A cover is needed to keep fingers and dirt off the turning cams of a swivel gripper. Datum: swivel axis, housing deck z = 0. The housing below is 67.4 mm square. Inside, cams sweep radius 31.7 up to z = 27.6, and a drum of radius 23 reaches z = 28.3. Its neck, radius 20, goes on up to a head that turns at z = 32.6.

In front stands a block 23.9 high. Its flanks lie 32.3 from the axis and converge forward at 21° a side. Distances u run along them from the point nearest the axis. Each flank has an M2.5 thread at u = 27.1, z = 9.3, a 0.4 rebate from u = 36.3, and a switch rail 6.2 high at its foot, which begins at u = 2.4 and stands out to 35.1 from the axis. Fitters must reach the 3 mm socket in a 7 mm screw head at u = 6.6, z = 17.1 on each side; the screw points straight out from the axis, 12° forward of the flank's normal. Ahead of u = 38.2, stop collars reach 32.4 from the axis. The cover gets knocked. Volume: 800 a year.

Acetal takes knocks and oil, and a moulding gives this thin teardrop in one piece. At 800 a year I keep the tool simple, without slides: everything draws vertically, the walls with 0.5° of draft, and the flank holes are drilled afterwards in a jig.

The outside radius is 33.7 mm, flush with the housing. A 1.2 mm wall leaves just over 0.5 mm to the cams at their top, where the draft has taken its share. The top is at 30.6 mm, 2 mm under the head, and its underside clears the drum by 1.1 mm.

A round 41.2 mm hole passes the 40 mm neck; a slot open to the front would bare part of the cams' path beside it. Above the block, lid and side walls run on to 25.5 mm ahead of the axis and end there in a 1.2 mm front wall that reaches down to 0.2 mm above the block. A lid that merely ended over the block's rear would leave a gap 5.5 mm high with the cams stopping about 3 mm behind it, where a slot of this height needs 10 mm (ISO 13857). The front wall clears the drum by 1.3 mm and draws vertically too. The lower edges are cut back to 6.5 mm above the deck for the switch rails. Small hooks near the tips enter the block's rebates, and one countersunk screw a side holds the cover. Beyond the hooks the wall thins to 0.9 mm to clear the stop collars. A 7.5 mm hole in each flank, at u = 8.6, gives the key access: the key crosses the wall at u = 7.1 and clears the hole's edge by 0.3 mm. As drawn, these holes let fingertips and dirt in: the cams pass 2.2 mm behind the wall's outer face, where a round opening of this size needs 5 mm (ISO 13857). Each must get a soft push-in plug with its rim outside, which the fitter pulls out for the key. It may stand 0.5 mm into the cover, as the cams pass 0.9 mm from the wall there.

CAD program (FreeCAD, mm):

```python
"""Shroud."""

import FreeCAD as App
import Part
from FreeCAD import Vector
from math import cos, radians, sin, tan

EDGE = 0.3
Z_DECK = 81.7
Z_STOP = 98.8
HOUSING_W = 67.4
FLANK_ANGLE = 21
FRONT_U = 38.2
THROAT_R = 23.6
STOP_BLOCK_H = 23.9
STOP_H = Z_STOP - Z_DECK
HOOK_U, HOOK_DEPTH = 36.3, 0.4
SHROUD_SCREW_U, SHROUD_SCREW_H = 27.1, 9.3
RAIL_V = 30
SMALL_HEAD_D = 4.7
SHROUD_R, SHROUD_H, SHROUD_WALL, SHROUD_CROWN_R, SHROUD_DRAFT = HOUSING_W / 2, 30.6, 1.2, 2.5, 0.5
SHROUD_END_U, SHROUD_NOTCH_U, SHROUD_NOTCH_H, LID_END_X, LID_OPENING = 39.5, 1.3, 6.5, 25.5, 41.2
FRONT_WALL_GAP = 0.2  # between the front wall's foot and the stop block
SHROUD_TIP_WALL = 0.9  # clears the stop's collar
SIGHT_U, SIGHT_HOLE_D = 8.6, 7.5  # for the key of the cam screws; each must still get a soft plug
SHROUD_SCREW_V = SHROUD_R - SHROUD_SCREW_H * tan(radians(SHROUD_DRAFT))
SHROUD_CLEAR_D = 2.9
HOLE_DEPTH = 2
SIDES = (-1, 1)
FAR = 100


def flank(side, u, v, z=0.0):
    """A point or direction by the stop on that side of the wedge."""
    a = radians(FLANK_ANGLE)
    return Vector(u * cos(a) + v * sin(a), side * (v * cos(a) - u * sin(a)), z)


def slab(corners, way):
    """A flat polygon in space, swept along a vector."""
    return Part.Face(Part.makePolygon(corners + [corners[0]])).extrude(way)


def drill(mouth, way, d, sink=0):
    """The tools for a through hole; sink is the diameter of a 90 degree countersink."""
    r = d / 2
    tools = [Part.makeCylinder(r, HOLE_DEPTH, mouth, way)]
    if sink:
        cone = sink / 2
        tools.append(Part.makeCone(cone + 0.05, r, cone - r + 0.05, mouth - way * 0.05, way))
    return tools


def shroud_form(inset):
    """The shroud's drafted teardrop as a solid, inset from its outside."""
    height = SHROUD_H - inset
    r = SHROUD_R - inset
    top_r = r - height * tan(radians(SHROUD_DRAFT))
    # The round back, then a straight flank on each side, running a little past the tips
    back = Part.makeCone(r, top_r, height, Vector(0, 0, 0), Vector(0, 0, 1), 180 + 2 * FLANK_ANGLE)
    back = back.rotated(Vector(0, 0, 0), Vector(0, 0, 1), 90 - FLANK_ANGLE)
    corners = [(0, 0), (r, 0), (top_r, height), (0, height)]
    flanks = [slab([flank(side, 0, v, z) for v, z in corners], flank(side, SHROUD_END_U + 5, 0)) for side in SIDES]
    form = back.multiFuse(flanks).removeSplitter()
    rim = [e for e in form.Edges if abs(e.CenterOfMass.z - height) < 1e-4]
    rim.sort(key=lambda e: e.CenterOfMass.x)
    return form.makeFillet(SHROUD_CROWN_R - inset, rim[:3])


def shroud_trims():
    """What is left open: over the stop block, and (each side) along the rail and beyond the tip."""
    lean = tan(radians(2 * SHROUD_DRAFT))
    corners = [(LID_END_X, STOP_BLOCK_H), (FAR, STOP_BLOCK_H), (FAR, STOP_BLOCK_H + FAR), (LID_END_X - FAR * lean, STOP_BLOCK_H + FAR)]
    trims = [slab([Vector(x, -FAR, z) for x, z in corners], Vector(0, 2 * FAR, 0))]
    for side in SIDES:
        corners = [(SHROUD_NOTCH_U, 0), (FAR, 0), (FAR, SHROUD_NOTCH_H), (SHROUD_NOTCH_U + SHROUD_NOTCH_H * lean, SHROUD_NOTCH_H)]
        trims.append(slab([flank(side, u, 0, z) for u, z in corners], flank(side, 0, FAR)))
    for side in SIDES:
        corners = [(SHROUD_END_U + SHROUD_H * lean / 2, 0), (FAR, 0), (FAR, SHROUD_H), (SHROUD_END_U - SHROUD_H * lean / 2, SHROUD_H)]
        trims.append(slab([flank(side, u, THROAT_R / 2, z) for u, z in corners], flank(side, 0, SHROUD_R)))
    return trims


def shroud_room():
    """The shroud's inside; a step near each tip leaves a hook, and beyond that it widens for the stop's collar."""
    lean = SHROUD_H * tan(radians(SHROUD_DRAFT))
    hook_v = SHROUD_R - SHROUD_WALL - HOOK_DEPTH + 0.1
    room = shroud_form(SHROUD_WALL)
    for side in SIDES:
        corners = [(hook_v, 0), (SHROUD_R, 0), (SHROUD_R, SHROUD_H), (hook_v - lean, SHROUD_H)]
        room = room.cut(slab([flank(side, HOOK_U + EDGE, v, z) for v, z in corners], flank(side, FAR, 0)))
        tip_v = SHROUD_R - SHROUD_TIP_WALL
        corners = [(RAIL_V, 0), (tip_v, 0), (tip_v - lean, SHROUD_H), (RAIL_V, SHROUD_H)]
        room = room.fuse(slab([flank(side, FRONT_U - EDGE, v, z) for v, z in corners], flank(side, SHROUD_END_U - HOOK_U, 0)))
    # Above the stop block it ends at the front wall
    wall_x, foot = LID_END_X - SHROUD_WALL, STOP_BLOCK_H + FRONT_WALL_GAP
    corners = [(wall_x, foot), (FAR, foot), (FAR, FAR), (wall_x - (FAR - foot) * tan(radians(SHROUD_DRAFT)), FAR)]
    room = room.cut(slab([Vector(x, -FAR, z) for x, z in corners], Vector(0, 2 * FAR, 0)))
    return room.removeSplitter()


def shroud_moulding():
    """The shroud as it leaves the mould."""
    shroud = shroud_form(0).cut(shroud_room())
    for trim in shroud_trims():
        shroud = shroud.cut(trim)
    # The drum's neck passes through the lid
    shroud = shroud.cut(Part.makeCylinder(LID_OPENING / 2, SHROUD_WALL, Vector(0, 0, SHROUD_H - SHROUD_WALL)))
    return shroud.removeSplitter()


shroud = shroud_moulding()
for side in SIDES:
    tools = drill(flank(side, SIGHT_U, SHROUD_R, STOP_H), flank(side, 0, -1), SIGHT_HOLE_D)
    tools += drill(flank(side, SHROUD_SCREW_U, SHROUD_SCREW_V, SHROUD_SCREW_H), flank(side, 0, -1), SHROUD_CLEAR_D, SMALL_HEAD_D)
    for tool in tools:
        shroud = shroud.cut(tool)

result = shroud.removeSplitter()
Part.show(result)
```
